Measured downward from a servo motor's flange, the motor's 19 mm shaft ends at 35 mm, with a 6 mm key and an M5 thread in its end, while the wheel that it must drive lies from 61 to 75 mm, its axis 60 mm aside. The wheel has 79 teeth of module 1.25 and 20° pressure angle. Between them the housing has a 42 mm bore, from 4 to 50 mm down, in which a 25 × 42 × 9 mm ball bearing can slide; the gear must carry that bearing and go in through the bore with the motor. It passes 7.2 Nm at peak and turns at up to 3,530 rpm in grease, and 200 are needed a year.

The centre distance fixes 17 teeth: 2 × 60 / 1.25 − 79. They are 16 mm wide, so they overlap the wheel by 1 mm at each side.

The mesh lies well beyond the shaft's end, so the bearing sits about 25 mm above it and takes the tooth force. Its 25 mm seat is larger than the 23.75 mm tips, and the bearing slips on over the teeth. Between them a 17 mm neck, 13 mm long, lets the hob run out. At peak about 720 N bends the neck to some 32 MPa.

A 31 mm sleeve takes the shaft in a 30 mm deep bore with a broached keyway, and a relief at its foot takes the chips. One long M5 screw from below draws the gear onto the shaft's end. 16MnCr5 is case-hardened for the teeth; bore and journal are ground afterwards.

The model, in build123d:

```python
"""Pinion. Keyed on the shaft of motor 1 and drawn onto its end by one screw; its own bearing, 25 over the mesh, takes the tooth force.
Height 0 is the lower face of the teeth, 76 below the motor's flange, and z points up to the motor."""

import math
from collections import namedtuple
from build123d import *

LEAD = 1
CLEAR = {3: 3.4, 4: 4.5, 5: 5.5, 6: 6.6, 8: 9, 10: 11, 16: 18}
Key = namedtuple("Key", "w out length screw depth")  # DIN 6885, h9 with its flanks bearing in a JS9 keyway, and the thread in the shaft's end
KEY_19 = Key(6, 2.5, 22, 5, 15)
Servo = namedtuple("Servo", "side spigot_d spigot_h pcd screw holes flange_t shaft_d shaft_l bearing_d stator_l brake_l encoder_l encoder_side plug_d plug_l key")
MOTOR_1 = Servo(80, 70, 3, 90, 6, 4, 8, 19, 35, 42, 115, 45, 40, 78, 20, 20, KEY_19)
MODULE = 1.25
PINION_TEETH = 17
BACKLASH = 0.08
MOTOR_1_Z = 249
PINION_Z0, PINION_W, PINION_NECK_D, PINION_NECK_L, SLEEVE_D, SLEEVE_GAP = 173, 16, 17, 13, 31, 5
PINION_BEARING = (25, 42, 9)
KEYWAY_R, KEYWAY_RELIEF = 12.3, 3  # DIN 6885


def polar(r, degrees):
    return r * math.cos(math.radians(degrees)), r * math.sin(math.radians(degrees))


def rect(u0, u1, v0, v1, r=0):
    return [(u0, v0, r), (u1, v0, r), (u1, v1, r), (u0, v1, r)]


ADD = Mode.ADD
CUT = Mode.SUBTRACT


def outline(points, inset=0):
    """A sketch from corners (u, v) or (u, v, radius); a sketch stays as it is."""
    with BuildSketch(mode=Mode.PRIVATE) as s:
        if isinstance(points, list):
            turn = sum(a[0] * b[1] - a[1] * b[0] for a, b in zip(points, points[1:] + points[:1]))
            Polygon(*[p[:2] for p in points[:: 1 if turn > 0 else -1]], align=None)
            for p in points:
                if len(p) > 2 and p[2]:
                    fillet(s.vertices().sort_by_distance((*p[:2], 0))[0], p[2])
        else:
            add(points)
        if inset:
            offset(amount=-inset)
    return s.sketch


def prism(points, plane, a, b, mode=ADD, draft=0, inset=0):
    """Extrudes an outline from height a to b above the plane; with draft it narrows toward b."""
    extrude(plane.offset(a) * outline(points, inset), abs(b - a), dir=plane.z_dir * math.copysign(1, b - a), taper=draft, mode=mode)


def turned(profile, plane=Plane.XY, mode=ADD):
    """Revolves (radius, height) corners about the plane's normal."""
    revolve(Plane(plane.origin, plane.x_dir, -plane.y_dir) * outline(profile), Axis(plane.origin, plane.z_dir), mode=mode)


def rounds(spots, way, d, a, b, mode=CUT):
    """Round holes, or with ADD bosses, from a to b along way."""
    with Locations(*[Plane(spot + way * min(a, b), z_dir=way) for spot in spots]):
        Cylinder(d / 2, abs(b - a), align=(Align.CENTER, Align.CENTER, Align.MIN), mode=mode)


def disc(plane, d, a, b, mode=ADD):
    rounds([plane.origin], plane.z_dir, d, a, b, mode)


def seat(plane, d, mouth, floor, lead=LEAD):
    """A bore with a lead-in at its mouth."""
    step = math.copysign(lead, floor - mouth)
    turned([(0, mouth), (d / 2 + lead, mouth), (d / 2, mouth + step), (d / 2, floor), (0, floor)], plane, CUT)


def gear_outline(teeth, first=0):
    """Involute teeth of 20 degrees; the first lies at that angle."""
    r, a = MODULE * teeth / 2, math.radians(20)
    base, root, tip = r * math.cos(a), r - 1.25 * MODULE, r + MODULE
    roll = lambda x: math.tan(math.acos(base / x)) - math.acos(base / x)
    half = lambda x: math.degrees((math.pi * MODULE / 2 - BACKLASH) / (2 * r) + roll(r) - roll(max(x, base)))
    radii = [max(base, root) + (tip - max(base, root)) * k / 3 for k in range(4)]
    with BuildSketch(mode=Mode.PRIVATE) as s:
        with BuildLine():
            for k in range(teeth):
                mid = first + 360 * k / teeth
                for side in (-1, 1):
                    Spline(*[polar(x, mid + side * half(x)) for x in radii])
                    if root < base:
                        Line(polar(root, mid + side * half(root)), polar(base, mid + side * half(base)))
                Line(polar(tip, mid - half(tip)), polar(tip, mid + half(tip)))
                Line(polar(root, mid + half(root)), polar(root, mid + 360 / teeth - half(root)))
        make_face()
    return s.sketch


PINION_L, PINION_BORE_L = MOTOR_1_Z - SLEEVE_GAP - PINION_Z0, MOTOR_1.shaft_l - SLEEVE_GAP


def pinion_outside():
    tip, neck, journal = MODULE * (PINION_TEETH / 2 + 1), PINION_W + PINION_NECK_L, PINION_BEARING[0] / 2 + 0.005
    shoulder = neck + PINION_BEARING[2]
    return [(tip, 0), (tip, PINION_W), (PINION_NECK_D / 2, PINION_W), (PINION_NECK_D / 2, neck), (journal - 0.5, neck), (journal, neck + 0.5), (journal, shoulder),
            (SLEEVE_D / 2 - LEAD, shoulder), (SLEEVE_D / 2, shoulder + LEAD), (SLEEVE_D / 2, PINION_L)]


with BuildPart() as p:
    prism(gear_outline(PINION_TEETH), Plane.XY, 0, PINION_W)
    turned([(0, PINION_W), *pinion_outside()[2:], (0, PINION_L)])
    seat(Plane.XY, MOTOR_1.shaft_d, PINION_L, PINION_L - PINION_BORE_L, 0.5)
    disc(Plane.XY, CLEAR[5], 0, PINION_L, CUT)
    disc(Plane.XY.offset(PINION_L - PINION_BORE_L), 2 * KEYWAY_R + 1, 0, KEYWAY_RELIEF, CUT)  # room for the broach's chips
    prism(rect(0, KEYWAY_R, -KEY_19.w / 2, KEY_19.w / 2), Plane.XY, PINION_L - PINION_BORE_L + 1, PINION_L, CUT)

result = p.part
```
